Two hinges at the back of a bench instrument let its cover swing up and stay open. This is the fixed half. It sits on the outside of a 2 mm steel wall with 3.4 mm holes 6.6 mm apart, 6.5 mm below the hinge axis, which runs 3.5 mm off the wall. The moving half is a fork 13 mm wide with a 7.3 mm gap; it turns on a 3 mm pin and keeps within 3.5 mm of the axis on its rear side. After 92.2° its rear face lies level and must come to rest on this part. The open cover weighs about 1 kg, 90 mm behind the axis. Yearly need: 600.

The base has to be both pivot and stop. I mill it from aluminium 6061-T6 as an upside-down T, 7 mm deep, and anodise it black.

The upper leg is 7 mm wide and stands in the fork with 0.15 mm at each side. Its 2.98 mm bore grips the pin, so that the fork turns on it. The foot is 13 mm wide, and its shoulders lie 3.5 mm below the axis. The fork just clears them while turning, and its flat rear face lands on them at 92.2°.

The open cover gives 9.8 N × 90 mm = 880 N mm, or 440 N mm for each hinge. At the shoulder's edge, 3.5 mm from the axis, that is 126 N.

M3 screws come through the wall into threads 5 mm deep. The foot reaches 3 mm below them, so each is pulled with 4.9 N × 93.5 mm / 6 mm = 76 N, which 4 mm of thread in aluminium holds.

The part in build123d (millimetres):

```python
"""Hinge base."""

from build123d import *

X = Vector(1, 0, 0)
Y = Vector(0, 1, 0)
CUT = Mode.SUBTRACT
PITCH = {2: 0.4, 3: 0.5, 4: 0.7, 5: 0.8, 6.35: 0.907}
CORE = {2: 1.6, 3: 2.5, 4: 3.3, 5: 4.2, 6.35: 5.5}
REAMED = DOWEL_SEAT, PIN_SEAT, PIN_FIT = 3.98, 2.98, 3.02  # press seats for pins of 4 and 3, and a slip fit for 3
HINGE_W = 13
HINGE_Y = -3.5
KNUCKLE_W = 7


def outline(points):
    """A face through (x, y) or (x, y, corner radius)."""
    with BuildSketch() as sketch:
        Polygon(*[p[:2] for p in points], align=None)
        for x, y, radius in (p for p in points if len(p) == 3 and p[2]):
            fillet(sketch.vertices().sort_by_distance((x, y, 0))[0], radius)
    return sketch.sketch


def slab(points, start, end, plane=Plane.XY, taper=0, mode=Mode.ADD):
    """An outline drawn at start and extruded to end, along the plane's normal."""
    face = (plane.offset(start) * (outline(points) if isinstance(points, list) else points)).face()
    way = plane.z_dir * (end - start)
    face = face if face.normal_at().dot(way) > 0 else -face
    add(extrude(face, way.length, taper=taper, mode=Mode.PRIVATE), mode=mode)


def rods(places, way, d, length, mode=Mode.ADD):
    add([Solid.make_cylinder(d / 2, length, Plane(origin=p, z_dir=way)) for p in places], mode=mode)


def holes(places, way, d, depth):
    rods(places, way, d, depth, CUT)


def tapped(places, way, d, depth):
    """Blind threads, drilled two pitches deeper."""
    holes(places, way, d, depth)
    holes(places, way, CORE[d], depth + 2 * PITCH[d])


def both(half):
    """A half outline and its mirror image across x = 0."""
    return half + [(-p[0], *p[1:]) for p in half[::-1]]


with BuildPart() as part:
    slab(both([(HINGE_W / 2, -9.5, 1), (HINGE_W / 2, -3.5), (KNUCKLE_W / 2, -3.5), (KNUCKLE_W / 2, 3.2, 1)]), HINGE_Y, -HINGE_Y, Plane.XZ)
    holes([(-KNUCKLE_W / 2, 0, 0)], X, PIN_SEAT, KNUCKLE_W)
    tapped([(u, -HINGE_Y, -6.5) for u in (-3.3, 3.3)], -Y, 3, 5)

result = part.part
```
